- The centre piece of a small universal joint; each robot has two joints, so 200 a year.
- Datum: the joint's centre, mm.
- Four hardened pins, 4 diameter and 7 long with 0.4 chamfers at their ends, stand on two lines that cross at 90°. Each reaches from 2 to 9 from the centre, and this piece must hold it tight.
- Needle cups on the pins begin 5.5 from the centre, and their floors close on the pins' ends. They should keep this piece centred with hardly any end play.
- Two forks surround it. Their ears are 13 apart inside, and their floors lie 12 from the centre.
- The joint bends up to 42° each way.
- At 31°, the worst bend at work, it carries 4.4 N·m, reversing: 293 N on each pin, 7.5 from the centre.
- Air must escape when the pins are pressed in.

Between its own chamfer and the hole's, each pin has only 2.75 mm of seat, and its load acts 3.7 mm from the seat's middle. That gives an edge pressure of about 240 MPa, too near yield for common aluminium. The cross is therefore 42CrMo4 steel.

The bought pins are already hard and ground, so the cross can be a plain milled block with two reamed through holes at right angles. They are 3.98 mm, for a press fit, with 0.3 mm chamfers to start the pins.

The block is 10.9 mm across flats. That leaves 0.05 mm to the needle cup on each side, so the cups' rims stay off it while their floors centre it by the pins' ends. It is 8 mm thick: its edge swings 6.8 mm from the centre and stays well off the forks' floors at 12 mm. The corners are cut by 2 mm.

A 3 mm hole through the middle vents all four seats. It ends 0.5 mm short of the pins, so it takes nothing from their grip.

The model, in build123d:

```python
"""Cross."""

from build123d import *

PIN_PRESS = 0.02
CUT = Mode.SUBTRACT
CROSS_AF = 10.9
CROSS_T = 8
CROSS_CORNER = 2
CROSS_PIN_D = 4
CROSS_HOLE_D = 3
CROSS_LEAD_IN = 0.3


def rounds(diameter, z0, z1, at=((0, 0),), mode=Mode.ADD, plane=Plane.XY):
    with Locations(*[plane.location * Pos(x, y, (z0 + z1) / 2) for x, y in at]):
        Cylinder(diameter / 2, abs(z1 - z0), mode=mode)


def holes(diameter, z0, z1, at=((0, 0),), plane=Plane.XY):
    rounds(diameter, z0, z1, at, CUT, plane)


def about(size):
    return -size / 2, size / 2


def raised(sketch, z0, z1, mode=Mode.ADD):
    extrude(Pos(0, 0, z0) * sketch, z1 - z0, dir=(0, 0, 1), mode=mode)


def cross_outline():
    with BuildSketch() as outline:
        Rectangle(CROSS_AF, CROSS_AF)
        chamfer(outline.vertices(), CROSS_CORNER)
    return outline.sketch


with BuildPart() as cross:
    raised(cross_outline(), *about(CROSS_T))
    for plane in (Plane.XZ, Plane.YZ):
        holes(CROSS_PIN_D - PIN_PRESS, *about(CROSS_AF), plane=plane)
    chamfer([edge for edge in cross.edges().filter_by(GeomType.CIRCLE) if edge.arc_center.length > CROSS_PIN_D], CROSS_LEAD_IN)
    holes(CROSS_HOLE_D, *about(CROSS_T))

result = cross.part
```
